On each flank of a pool cleaner a springy deflector is plugged in, and the owner replaces it by hand. Design the receptacle; one shape serves both sides. Distances run outward from the flat pad on the flank.

- Flank: an ASA boss, 15 mm across at the pad, tapering by 0.6 degrees a side, 9.2 mm high. The pad is 17.2 mm across and stands 0.5 mm proud of the flank.
- Deflector: a round stub of 8.4 mm, slit into two prongs. Its tip lies 26.2 mm out. A square barb on each prong faces outward at 31 mm and stands 0.6 mm beyond the stub; toward the tip it slopes down at 11 degrees, as a lead.
- The deflector's bow begins 41 mm out.
- Pushing in takes about 90 N. The stub must hold against knocks of 20 N, in any direction.
- Nothing may catch on ladders or swimwear.
- Sun and chlorinated water.
- It stays on the body for good.
- 100,000 a year, two per cleaner.

The part stays on an ASA boss for good, so I make it of ASA and cement it: the bore follows the boss's taper with 0.08 mm for the cement, and a 23.5 mm flange sits on the pad. It overhangs the pad by 3 mm; the slot left over the flank, up to 0.9 mm high where the flank curves away, is too low for a ladder's edge or a hem.

At the outer end, an eye of 8.5 mm guides the stub. Behind it the bore widens in a cone at 20 degrees to the axis, from the eye at 33 mm to 10.2 mm across at 30.8 mm. The barbs stop 0.6 mm short of touching it, so they snap out freely even when sizes scatter, and then overlap the eye by 0.5 mm. A chamfer at the mouth helps the stub find the eye, and the barbs' leads squeeze the prongs together on the way in.

The cone lets the owner get a worn deflector out: square barbs behind a square shoulder do not give way to a pull, and the closed socket hides the prongs. With friction of 0.3, 90 N on leads of 11 degrees means that the prongs press outward with some 170 N in all; on the cone they then let go at about 125 N, a firm pull by hand and six times a knock. Further in, the bore widens at 30 degrees, so a stub that sits askew finds no flat to catch a barb on. The eye is left 1.4 mm long. A sideways knock of 20 N lands on the bow, at least 7 mm further out, and so tilts the stub as well: held between the eye and a barb, 2.7 mm apart, it presses on the eye with some 75 N, or 6 N/mm2, which ASA bears easily. Square to the barbs the short eye alone resists the tilt; there the stub leans further, but both barbs stay behind the eye.

The outside is a bell, 20.5 mm across, that rounds down toward the mouth, so a ladder's edge slides off. It is 35 mm long and leaves 6 mm before the bow.

Inside, every diameter shrinks from flange to eye. A single core therefore forms boss seat, cone and eye, and draws straight out without slides.

The model, in build123d:

```python
"""Socket."""

import math
from build123d import *

SEAT_DRAFT = 0.6
CEMENT_GAP = 0.08
BOSS_D = 15
STUB_D = 8.4
SOCKET_D, SOCKET_FLANGE_D, SOCKET_L = 20.5, 23.5, 35
CONE_ANGLE, CONE_Z = 20, (30.8, 33)  # it squeezes the barbs together when the owner pulls the deflector out


def slope(degrees):
    return math.tan(math.radians(degrees))


def turned(*corners):
    """A solid of revolution about Z from its corners: (radius, z) or (radius, z, rounding)."""
    with BuildPart() as part:
        with BuildSketch(Plane.XZ) as profile:
            Polygon(*(c[:2] for c in corners), align=None)
            for r, z, rounding in (c for c in corners if len(c) == 3):
                fillet(profile.vertices().sort_by_distance((r, z, 0))[0], rounding)
        revolve(axis=Axis.Z)
    return part.part


r, bore, eye = SOCKET_D / 2, BOSS_D / 2 + CEMENT_GAP, STUB_D / 2 + 0.05
cone = eye + 0.03 + (CONE_Z[1] - CONE_Z[0]) * slope(CONE_ANGLE)

result = turned((bore + 0.6, 0), (SOCKET_FLANGE_D / 2, 0), (SOCKET_FLANGE_D / 2 - 0.1, 3.2, 1), (r, 3.4), (r - 0.5, SOCKET_L - 4, 7), (eye + 1.6, SOCKET_L, 0.8), (eye + 0.6, SOCKET_L),
              (eye, SOCKET_L - 0.6), (eye + 0.03, CONE_Z[1]), (cone, CONE_Z[0]), (bore - (SOCKET_L - 8) * slope(SEAT_DRAFT), SOCKET_L - 8, 3), (bore, 0.6))
```
